- Body of a box that holds a labeller's controller board and hangs under its head.
- Datum: the middle of the mounting face; x lengthwise, z away from that face.
- Mounting: M5 threads at x = ±76, y = ±40 mm.
- Board: 130 x 96 mm, on pressed-in standoffs at x = ±60, y = ±42 mm, each needing a 4.2 mm hole. Its plugs reach z = 20 mm.
- Nine cables of 4 to 6 mm, in M16 glands: four leave at the -x end and five at the +x end. Gland nuts measure 24 mm across flats.
- A separate cover closes the two long sides and the bottom, with four tapping screws of 3.5 mm.
- On one long side a support stands 68 mm from the datum; the cover needs 3 mm of that.
- Paper dust; the board is serviced from below.
- 60 a year.

Service from below means the cover should take three sides away at once. The base is therefore a folded strip of 1.52 mm steel: a floor, two end walls and two 20 mm lips. With the cover off, board and cables lie open from both sides.

Length is 210 mm and width 122 mm, which leaves room for the cover beside the support. The 112 mm height comes from the cables. Gland holes of 16.3 mm sit in rows at 60 and 90 mm, well above the plugs, so each cable can bend over before it leaves. Rows 30 mm apart and columns 36 mm apart clear the nuts, which are 27.7 mm across corners.

The lips take the cover's screws in 2.7 mm holes, and their corners are notched for the cover's bends. All holes are laser-cut flat, before folding and powder coating.

CAD program (build123d, mm):

```python
"""Control base."""

import itertools
from build123d import *

GAUGE_16 = 1.52
GAUGE_12 = 2.66
GAUGE_11 = 3.04
PLATE = 6.35
BEND_R = {GAUGE_16: 1.6, GAUGE_12: 2.7, GAUGE_11: 4, PLATE: 8}
BOX_L = 210
BOX_W = 122
BOX_H = 112
BOX_LIP = 20
BOX_LINE = [(BOX_LIP - BOX_L / 2, BOX_H), (-BOX_L / 2, BOX_H), (-BOX_L / 2, 0), (BOX_L / 2, 0), (BOX_L / 2, BOX_H), (BOX_L / 2 - BOX_LIP, BOX_H)]
BOX_BOLTS, LID_SCREWS = list(itertools.product((-76, 76), (-40, 40))), list(itertools.product((-93, 93), (-40, 40)))
BOARD_HOLES = list(itertools.product((-60, 60), (-42, 42)))
STANDOFF_D = 4.2
GLAND_PITCH, GLAND_Z, GLAND_HOLE, LIP_RELIEF = 36, (60, 90), 16.3, (2, 5)
CONTROL_WAYS = {"pendant": (-1, -1, 0), "engine": (-1, 0, 0), "supply": (-1, 1, 0), "belt": (-1, 0, 1), "eye": (1, -1, 0), "valves": (1, 0, 0), "rewind": (1, 1, 0), "touch": (1, -1, 1), "home": (1, 0, 1)}
EARTH_BAR_X = -90
EARTH_BAR_STUDS = [(0, -28), (0, 28)]
BOND_Z = 24
CLEAR = {3: 3.4, 4: 4.5, 5: 5.5, 6: 6.6, 8: 9, 10: 11}
UP = (0, 0, 1)
DOWN = (0, 0, -1)
WEST = (-1, 0, 0)
HANGING = (Align.CENTER, Align.CENTER, Align.MAX)


def facing(way, points):
    """Places at the points, with z pointing out of the face."""
    return [Plane(tuple(p), z_dir=way).location for p in points]


def top(points, z=0, at=(0, 0)):
    return facing(UP, [(at[0] + x, at[1] + y, z) for x, y in points])


def bottom(points, z=0, at=(0, 0)):
    return facing(DOWN, [(at[0] + x, at[1] + y, z) for x, y in points])


def bore(d, depth, places):
    with Locations(*places):
        Cylinder(d / 2, depth, align=HANGING, mode=Mode.SUBTRACT)


def folded(line, t, plane):
    """Section of a folded sheet: its outside follows the line, and the metal lies on the left."""
    corners = [Vector(*p) for p in line]
    left = [Vector(a.Y - b.Y, b.X - a.X).normalized() for a, b in zip(corners, corners[1:])]
    inner = [p + (a + b) * (t / (1 + a.dot(b))) for p, a, b in zip(corners, left[:1] + left, left + left[-1:])]
    with BuildSketch(plane) as sketch:
        Polygon(*corners, *inner[::-1], align=None)
        for points, radius in ((corners, BEND_R[t] + t), (inner, BEND_R[t])):
            fillet([sketch.vertices().sort_by_distance(p)[0] for p in points[1:-1]], radius)
    return sketch.sketch


def gland_places(ways):
    return {name: Plane((end * BOX_L / 2, column * GLAND_PITCH, GLAND_Z[row]), z_dir=(end, 0, 0)).location for name, (end, column, row) in ways.items()}


standoffs = BOARD_HOLES
ways = CONTROL_WAYS
bonds = ()

with BuildPart() as part:
    extrude(folded(BOX_LINE, GAUGE_16, Plane.XZ), BOX_W / 2, both=True)
    with Locations((0, 0, BOX_H)), GridLocations(1, BOX_W, 1, 2):  # room for the cover's bends
        Box(BOX_L, 2 * LIP_RELIEF[0], 2 * LIP_RELIEF[1], mode=Mode.SUBTRACT)
    if bonds:
        bore(4, GAUGE_16, bottom(EARTH_BAR_STUDS, at=(EARTH_BAR_X, 0)) + facing(WEST, [(-BOX_L / 2, y, BOND_Z) for y in bonds]))
    bore(CLEAR[5], GAUGE_16, bottom(BOX_BOLTS))
    bore(STANDOFF_D, GAUGE_16, bottom(standoffs))
    bore(2.7, GAUGE_16, top(LID_SCREWS, BOX_H))
    bore(GLAND_HOLE, GAUGE_16, gland_places(ways).values())

result = part.part
```
